A leg's electric cable crosses the sideways hinge at the back of an exoskeleton. This part anchors it on the moving side, so that the hinge's 35 degrees of swing and a tug by hand don't reach the plugs.

- Datum: hinge axis in side view; x forward, z up.
- It sits on the flat end of the hinge arm, which is 10 mm thick (x −5 to 5) and 30 mm high, with M4 threads at (0, 8) and (0, −8).
- A pelvic band lies in front, from x 5 onward.
- The cable is 6 mm thick. Its clip has a loop 13 mm wide inside and takes an M5 screw at (−17, −19); its loop lies 12.5 mm further back.
- A 2 mm cord, tied at (−16, −5), holds the end of a conduit.
- Dry indoor use, with knocks. Ten a year.

The load is only a tug on a cable, so a flat 3 mm plate is ample. It is laser-cut from 6061-T6 and anodised black, and needs no machining because no hole carries a fit.

Two 4.5 mm holes take the screws into the arm's end. The front edge stops at x 5, flush with the arm, and so stays behind the band.

From there the plate reaches back to x −35, which puts a broad face under the clip. The clip's hole is 5.5 mm. The clip's loop is 7 mm wider than the cable, so a tug would slide the bare cable through and reach the plugs. Before the clip is closed, the cable is therefore wound there with self-fusing rubber tape to 14 mm, 1 mm more than the loop, which squeezes it and holds it. A third 4.5 mm hole passes the cord, with room to thread it by hand.

All corners have a 4 mm radius, and the plate is tumbled before anodising to break the edges that the laser leaves, so that nothing sharp meets cable, cord or clothes. The outline runs down to z −41. Being flat, with plain holes, the plate turns over to serve the other leg.

CAD program (build123d, mm):

```python
"""Rear fitting. Anchors the leg's cable where it crosses the rear hinge."""

import math
from build123d import *

def polar(radius, angle, about=(0, 0)):
    return about[0] + radius * math.cos(math.radians(angle)), about[1] + radius * math.sin(math.radians(angle))


CLEAR = {3: 3.4, 4: 4.5, 5: 5.5, 6: 6.6}
FITTING_T, FITTING_SCREWS = 3, [(0, 8), (0, -8)]  # about the rear hinge, in side view
FITTING_CLIP, FITTING_TIE = (-17, -19), (-16, -5)


def outline(discs, plane=Plane.XZ):
    """A plate's outline, drawn anticlockwise round discs (x, z, radius); a negative radius is a hollow corner."""
    sides = []
    for (x0, z0, r0), (x1, z1, r1) in zip(discs, discs[1:] + discs[:1]):
        out = math.degrees(math.atan2(z1 - z0, x1 - x0) - math.acos((r0 - r1) / math.hypot(x1 - x0, z1 - z0)))
        sides.append((polar(r0, out, (x0, z0)), polar(r1, out, (x1, z1)), polar(1, out + 90)))
    with BuildSketch(plane) as sketch:
        with BuildLine():
            for (start, end, way), following in zip(sides, sides[1:] + sides[:1]):
                Line(start, end)
                TangentArc(end, following[0], tangent=way)
        make_face()
    return sketch.sketch


def holes(diameter, places, plane=Plane.XZ):
    with BuildSketch(plane) as sketch:
        with Locations(*places):
            Circle(diameter / 2)
    return sketch.sketch


def plate(thick, discs, *openings):
    """A flat plate about y = 0, with its holes and slots."""
    with BuildPart() as part:
        extrude(outline(discs), thick / 2, both=True)
        for opening in openings:
            extrude(opening, thick, both=True, mode=Mode.SUBTRACT)
    return part.part


result = plate(FITTING_T, [(1, 13, 4), (-31, -6, 4), (-16, -37, 4), (1, -27, 4)],
             holes(CLEAR[4], FITTING_SCREWS + [FITTING_TIE]), holes(CLEAR[5], [FITTING_CLIP]))
```
